The long sides of a drip tray overhang their supporting rails by about 310 mm in 2 mm sheet. Along each side a raised edge must stiffen this overhang, keep liquid on the tray when the carrier starts or stops, and shed splashes outward into a gutter. The edge starts 50 mm inside the tray's rim. Measured inward from that line, the nearest fittings on the floor begin at 234 mm. Two pieces in a row cover 6,050 mm. Bath vapour surrounds the tray, and 48 pieces are needed yearly.

A single upright strip would hold liquid but would not lead splashes out into the gutter. I fold a ridge that closes into a triangle with the floor once it is welded down, so it works as a stiff hollow edge about 168 mm high.

The sheet is 2 mm stainless 304, the floor's own thickness, in lengths of 3,025 mm. The outer face is 215 mm wide and leans inward by 40° from upright, so splashes run off it into the gutter. At the ridge the sheet turns by 125° and comes down steeply, 15° from upright, which forms the wall for the liquid.

A last bend of 75° lays a 25 mm foot flat on the floor for welding. It ends 218 mm from the starting line, 16 mm short of the fittings. The foot is bent first, while the rest is flat, and then the ridge; both have an inside radius of 4 mm.

The model, in FreeCAD:

```python
"""Eave. The raised edge of the tray: a ridge whose outer slope lies on z = 0 from y = 0; its inner leg ends in a foot on the tray."""

import FreeCAD as App
import Part
from FreeCAD import Vector
from math import cos, radians, sin, tan

X = Vector(1, 0, 0)
TRAY_T = 2
EAVE_L = 3025
EAVE_SLOPE = 40
EAVE_OUT = 215
EAVE_BEND = 125
EAVE_R = 4
EAVE_FOOT, EAVE_FOOT_BEND = 25, EAVE_SLOPE + EAVE_BEND - 90
EAVE_IN = ((EAVE_OUT * cos(radians(EAVE_SLOPE)) + EAVE_R * (sin(radians(EAVE_SLOPE + EAVE_BEND)) - sin(radians(EAVE_SLOPE))))
           / -cos(radians(EAVE_SLOPE + EAVE_BEND)))
EAVE_LEG = EAVE_IN - (EAVE_R + TRAY_T) * tan(radians(EAVE_FOOT_BEND / 2))


def along(angle):
    """Direction of the sheet once it has turned by angle from +y."""
    return Vector(0, cos(radians(angle)), sin(radians(angle)))


def bend(axis, radius, start, end):
    """Arc about axis between two sheet angles; a negative radius lies on the other side of the axis."""
    return Part.Arc(*[axis + along(a).cross(X) * radius for a in (start, (start + end) / 2, end)]).toShape()


def line(a, b):
    return Part.LineSegment(a, b).toShape()


R_OUT = EAVE_R + TRAY_T
foot_angle = EAVE_BEND - EAVE_FOOT_BEND
start = Vector(-EAVE_L / 2, 0, 0)
ridge = start + Vector(0, EAVE_OUT, R_OUT)
down = along(EAVE_BEND)
foot = ridge + down * EAVE_LEG + down.cross(X) * (EAVE_R + R_OUT)


def side(z, ridge_r, foot_r):
    """One side of the sheet: its first and last point, and its edges along slope, ridge bend, leg, foot bend and foot."""
    first = start + Vector(0, 0, z)
    foot_start = foot + along(foot_angle).cross(X) * foot_r
    last = foot_start + along(foot_angle) * EAVE_FOOT
    return first, last, [
        line(first, ridge + Vector(0, 0, -ridge_r)),
        bend(ridge, ridge_r, 0, EAVE_BEND),
        line(ridge + down.cross(X) * ridge_r, foot + down.cross(X) * foot_r),
        bend(foot, foot_r, EAVE_BEND, foot_angle),
        line(foot_start, last),
    ]


first_a, last_a, edges_a = side(0, R_OUT, -EAVE_R)
first_b, last_b, edges_b = side(TRAY_T, EAVE_R, -R_OUT)
profile = Part.Face(Part.Wire(edges_a + [line(last_a, last_b)] + edges_b[::-1] + [line(first_b, first_a)]))

result = profile.extrude(X * EAVE_L)
Part.show(result)
```
